This frame hangs on four tapes, goes down a shaft of stacked totes and comes back with a tote of 35 kg. 1,000 a year; keep it light, since the hoist lifts it every time.

Origin: its centre, X across, Y along. It passes an opening of 456 × 656 mm between wear strips, so nothing may catch there. Height available: 45 mm at the sides.

It carries:
- tapes, by M6 screws, at (±195, ±225)
- corner blocks 30 mm square with M6 guide pins below, at (±205.5, ±307.5); each can also tie two side walls with M3 screws, 10 mm along the wall from the block's middle toward the frame's, and 27 mm above the frame's underside
- two hook shafts along X at Y = ±150, in bearings with M4 screws at (±200, ±150 ± 13)
- hooks at X = ±209, 4 mm thick, which dip through the frame and need Y from 117 to 161 on both sides
- two gearmotors, M4 at (0, ±126) and (0, ±162); a controller, M4 at (0, ±30)
- an M12 sensor at (90, 306)

Worst case, two diagonal hooks carry everything.

Everything mounts on one level and the load lies near the long sides, so I make a shallow tray: 2.5 mm aluminium sheet, laser-cut, with four walls folded up 40 mm. It measures 446 × 650 mm, which leaves 5 and 3 mm a side in the opening.

The long walls carry the load from hook to tape. One hook with 172 N, 75 mm from its tape, gives 12.9 N m. At the wall's 16 mm hole that is about 26 MPa in the wall alone, so the floor can be opened up: two windows of 100 × 200 mm and two of 220 × 80 mm save weight.

The corners are relieved for folding and stay open; the corner blocks tie the walls. Their M3 screws are countersunk, so nothing stands out to catch on the strips. The hooks pass through slots 7 mm wide and 48 mm long. All cut edges are to be broken by 0.3 mm after laser-cutting. The model shows this only on the outer edges of the open holes in the walls. The walls' top edges and ends slide past the strips too, but are drawn sharp: the shop must break them all the same.

The model, in build123d:

```python
"""Gripper frame. Z = 0 is its underside; the heights among the constants count from the robot's rail, 393 below that."""

import math
from collections import namedtuple
from build123d import *

EDGE_BREAK = 0.3  # on all cut edges; drawn only on the outer edges of the open holes in the walls
DECK_Z = 470
TAPE_X = 195
TAPE_Y = 225
BUFFER = (13.5, 32, 32)  # ISO 10069-1: bore, diameter, height; it gives 8
GRIPPER_X, GRIPPER_Y, GRIPPER_Z, GRIPPER_HEIGHT, GRIPPER_T = 223, 325, 393, 40, 2.5
GRIPPER_HOLE, GRIPPER_EYE = (39, 408, 7), (122, 409, 16)  # along the wall, height, diameter
GRIPPER_FLOOR = GRIPPER_Z + GRIPPER_T
CORNER_BLOCK = (30, DECK_Z - BUFFER[2] - GRIPPER_FLOOR)
CORNER_SCREW = (10, 420)
GUIDE_PIN_AT = tuple(half - GRIPPER_T - CORNER_BLOCK[0] / 2 for half in (GRIPPER_X, GRIPPER_Y))
LATCH_Y = 150
HOOK_X = 209
HOOK_SLOT = (-35, 13, 7)
PILLOW_X, PILLOW_SCREW, LATCH_MOTOR_SCREWS = 200, 13, [(-24, 0), (12, 0)]
LATCH_DRIVER_AT, LATCH_DRIVER_SCREW, TOTE_SENSOR_AT = (0, 0), 30, (90, 306)
PITCH = {3: 0.5, 4: 0.7, 5: 0.8, 6: 1, 8: 1.25, 16: 2}
CLEARANCE = {3: 3.4, 4: 4.5, 5: 5.5, 6: 6.6, 8: 9, 16: 17}
SINK = 2.24  # ISO 10642 head, times the thread
X, Y, Z = Vector(1, 0, 0), Vector(0, 1, 0), Vector(0, 0, 1)
ON_BASE = (Align.CENTER, Align.CENTER, Align.MIN)
Hole = namedtuple("Hole", "at along d depth kind sink", defaults=("plain", 0))


def clear(m, at, along, depth, sunk=False):
    return Hole(Vector(at), along, CLEARANCE[m], depth, "plain", round(SINK * m, 2) if sunk else 0)


def drill_depth(hole):
    """A blind thread is drilled four pitches deeper."""
    return hole.depth + 4 * PITCH[hole.d] if hole.kind == "blind" else hole.depth


def rounded_corner(before, at, after, radius=0):
    """Start, middle and end of the arc that rounds a corner."""
    back, ahead = (before - at).normalized(), (after - at).normalized()
    half = math.acos(max(-1, min(1, back.dot(ahead)))) / 2
    reach = radius / math.tan(half)
    middle = at + (back + ahead).normalized() * (radius / math.sin(half) - radius) if radius else None
    return at + back * reach, middle, at + ahead * reach


def outline(corners):
    """A face through corners (x, y) or (x, y, radius)."""
    points = [Vector(c[0], c[1]) for c in corners]
    if sum(a.cross(b).Z for a, b in zip(points, points[1:] + points[:1])) < 0:
        return outline(corners[::-1])
    ends = [rounded_corner(points[k - 1], points[k], points[(k + 1) % len(points)], *corner[2:]) for k, corner in enumerate(corners)]
    edges = []
    for (first, middle, last), following in zip(ends, ends[1:] + ends[:1]):
        if middle is not None:
            edges.append(Edge.make_three_point_arc(first, middle, last))
        if (following[0] - last).length > 1e-5:
            edges.append(Edge.make_line(last, following[0]))
    return Face(Wire(edges))


def panel(x0, y0, x1, y1, radius=0):
    return outline([(x0, y0, radius), (x1, y0, radius), (x1, y1, radius), (x0, y1, radius)])


def mirrored(corners):
    """The right half of an outline, followed by its left half."""
    return corners + [(-c[0], *c[1:]) for c in reversed(corners)]


def level(z):
    return Plane.XY.offset(z)


def pull(face, z0, z1, draft=0, mode=Mode.ADD):
    """Extrudes a face from z0 up to z1."""
    extrude(level(z0) * face, z1 - z0, dir=Z, taper=draft, mode=mode)


def rounds(points, d, z0, z1, draft=0, mode=Mode.ADD):
    """Cylinders, or drafted bosses, from z0 to z1."""
    top = d / 2 - abs(z1 - z0) * math.tan(math.radians(draft))
    with Locations([(x, y, min(z0, z1)) for x, y in points]):
        if draft:
            Cone(*((d / 2, top) if z1 > z0 else (top, d / 2)), abs(z1 - z0), align=ON_BASE, mode=mode)
        else:
            Cylinder(d / 2, abs(z1 - z0), align=ON_BASE, mode=mode)


def bore(points, d, z0, z1, draft=0):
    rounds(points, d, z0, z1, draft, Mode.SUBTRACT)


def block(x0, y0, z0, x1, y1, z1, mode=Mode.ADD):
    with Locations(((x0 + x1) / 2, (y0 + y1) / 2, (z0 + z1) / 2)):
        Box(abs(x1 - x0), abs(y1 - y0), abs(z1 - z0), mode=mode)


def drill(holes):
    """Cuts drilled holes. Threads are plain, at their major diameter."""
    cutters = []
    for h in holes:
        r = h.d / 2
        mouth = [(h.sink / 2, 0), (r, h.sink / 2 - r)] if h.sink else [(r, 0)]
        core = r - PITCH[h.d] / 2 if h.kind == "blind" else 0
        end = [(core, h.depth), (core, drill_depth(h)), (0, drill_depth(h) + 0.6 * core)] if core else [(0, h.depth)]
        section = Plane.XZ * outline([(0, 0), *mouth, (r, h.depth), *end])
        cutters.append(Plane(h.at, z_dir=h.along) * Solid.revolve(section, 360, Axis.Z))
    add(cutters, mode=Mode.SUBTRACT)


def flange(at, out, up, length, height, t):
    """Folds a flange onto a sheet, inside radius t. at: the middle of the outer corner; out: away from the sheet."""
    section = outline([(-2 * t, 0), (0, 0, 2 * t), (0, height), (-t, height), (-t, t, t), (-2 * t, t)])
    extrude(Plane(at, x_dir=out, z_dir=out.cross(up)) * section, length / 2, both=True)


def corners(x, y, centre=(0, 0)):
    return [(centre[0] + i * x, centre[1] + j * y) for i, j in ((-1, -1), (1, -1), (1, 1), (-1, 1))]


def both(points):
    """Points and their mirror images across the middle."""
    return [(side * x, y) for side in (-1, 1) for x, y in points]


def pair(centre, dx, dy=0):
    return [(centre[0] - dx, centre[1] - dy), (centre[0] + dx, centre[1] + dy)]


def pan(half_x, half_y, height, t):
    """A sheet with four flanges folded up and open, relieved corners."""
    x, y, short_x, short_y = half_x - 2 * t, half_y - 2 * t, half_x - 3 * t, half_y - 3 * t
    pull(outline(mirrored([(short_x, -y), (short_x, -short_y), (x, -short_y), (x, short_y), (short_x, short_y), (short_x, y)])), 0, t)
    for side in (-1, 1):
        flange((side * half_x, 0, 0), X * side, Z, 2 * short_y, height, t)
        flange((0, side * half_y, 0), Y * side, Z, 2 * short_x, height, t)


GRIPPER_UNIT_SCREWS = [*[p for centre in corners(PILLOW_X, LATCH_Y) for p in pair(centre, 0, PILLOW_SCREW)],
                       *[(0, side * (LATCH_Y + along)) for along, _ in LATCH_MOTOR_SCREWS for side in (-1, 1)], *pair(LATCH_DRIVER_AT, 0, LATCH_DRIVER_SCREW)]
WALL_SCREWS = [both([(at - CORNER_SCREW[0], CORNER_SCREW[1])]) for at in GUIDE_PIN_AT]  # on an end wall, on a side wall


def wall_holes(out, reach, screws):
    """The screws are countersunk, so that nothing stands proud of the walls; the open holes have their edges broken."""
    def at(u, z):
        return out * reach + Z.cross(out) * u + Z * (z - GRIPPER_Z)

    (along, *hole), (eye_along, *eye) = GRIPPER_HOLE, GRIPPER_EYE
    return [*[Hole(at(u, z), -out, d, GRIPPER_T, sink=d + 2 * EDGE_BREAK) for u, z, d in ((-along, *hole), (along, *hole), (-eye_along, *eye))],
            *[clear(3, at(*p), -out, GRIPPER_T, sunk=True) for p in screws]]


GRIPPER_HOLES = [hole for side in (-1, 1) for hole in wall_holes(Y * side, GRIPPER_Y, WALL_SCREWS[0]) + wall_holes(X * side, GRIPPER_X, WALL_SCREWS[1])]

t, (back, ahead, width) = GRIPPER_T, HOOK_SLOT
with BuildPart() as part:
    pan(GRIPPER_X, GRIPPER_Y, GRIPPER_HEIGHT, t)
    for x, y in corners(HOOK_X, LATCH_Y):
        out = math.copysign(1, y)
        block(x - width / 2, y + out * back, 0, x + width / 2, y + out * ahead, t, Mode.SUBTRACT)
    for side in (-1, 1):
        pull(panel(side * 100 - 50, -100, side * 100 + 50, 100, 25), 0, t, mode=Mode.SUBTRACT)
        pull(panel(-110, side * 235 - 40, 110, side * 235 + 40, 25), 0, t, mode=Mode.SUBTRACT)
    bore(GRIPPER_UNIT_SCREWS, CLEARANCE[4], 0, t)
    bore(corners(*GUIDE_PIN_AT) + corners(TAPE_X, TAPE_Y), CLEARANCE[6], 0, t)
    bore([TOTE_SENSOR_AT], 12.4, 0, t)
    drill(GRIPPER_HOLES)

result = part.part
```
